Between a drone's leg and its skid we need an upright connecting piece. Heights are from the skid's axis, up the leg.

The leg ends in a 16 mm fitting with a 1.6 mm wide slit, open below and closed at 26.4 mm. Two M2 screws cross the slit at 12.5 and 22.5 mm. The skid is a stiff tube, bonded into two rings, each 6 mm wide along the skid, centred 45 mm either side of the leg. Each ring has a flat tab with an M2 thread at 9.5 mm, and its body reaches up to 6.2 mm.

A landing pushes the skid with 54 N, 16° off the leg's line, sideways to the slit. That is 26 N along the leg and 7.4 N sideways at each ring. Keep it light and cheap. It gets wet and muddy. 4,000 a year.

The slit calls for a flat plate. I rout it from 1.4 mm phenolic laminate, which leaves 0.2 mm in the slit for epoxy. The top butts on the slit's floor, so landings don't hang on the screws alone.

It is 100 mm long to reach both rings and runs from 6.4 to 26.4 mm, just above the rings' bodies. Bending is greatest at the leg, so the plate is 20 mm high there and slopes down to 8 mm at the ends.

At the fitting's edge, 37 mm from a ring, 26 N gives 962 N mm over 93 mm³, or 10 MPa. Sideways the plate is thin, but the stiff skid keeps its ends parallel, which halves the moment: 7.4 × 37 / 2 = 137 N mm. That also acts at the ring's edge, where the plate is only 10.5 mm high: over 3.4 mm³ it is 40 MPa, against the 50 I allow. This needs a drop test. Four 2.2 mm holes take the M2 screws.

The model, in CadQuery:

```python
"""Foot plate. Its origin lies on the skid's axis."""

import cadquery as cq

M2_CLEAR = 2.2
PLATE_CORNER = 2
FOOT_PLATE_L, FOOT_PLATE_H, FOOT_PLATE_T, FOOT_PLATE_LOW = 100, 20, 1.4, 6.4
FOOT_PLATE_END_H, FOOT_PLATE_TOP_L = 8, 24
ADAPTER_SCREWS = (12.5, 22.5)
HOLDER_SPAN = 90
HOLDER_SCREW_H = 9.5
BOTH = (1, -1)


low, end, top = FOOT_PLATE_LOW, FOOT_PLATE_LOW + FOOT_PLATE_END_H, FOOT_PLATE_LOW + FOOT_PLATE_H
half = [(FOOT_PLATE_L / 2, low), (FOOT_PLATE_L / 2, end), (FOOT_PLATE_TOP_L / 2, top)]
plate = (
    cq.Workplane("XY")
    .polyline(half + [(-x, y) for x, y in reversed(half)])
    .close()
    .extrude(FOOT_PLATE_T)
    .edges("|Z")
    .fillet(PLATE_CORNER)
    .faces(">Z")
    .workplane(origin=(0, 0, 0))
    .pushPoints([(0, h) for h in ADAPTER_SCREWS] + [(side * HOLDER_SPAN / 2, HOLDER_SCREW_H) for side in BOTH])
    .hole(M2_CLEAR)
)

result = plate
```
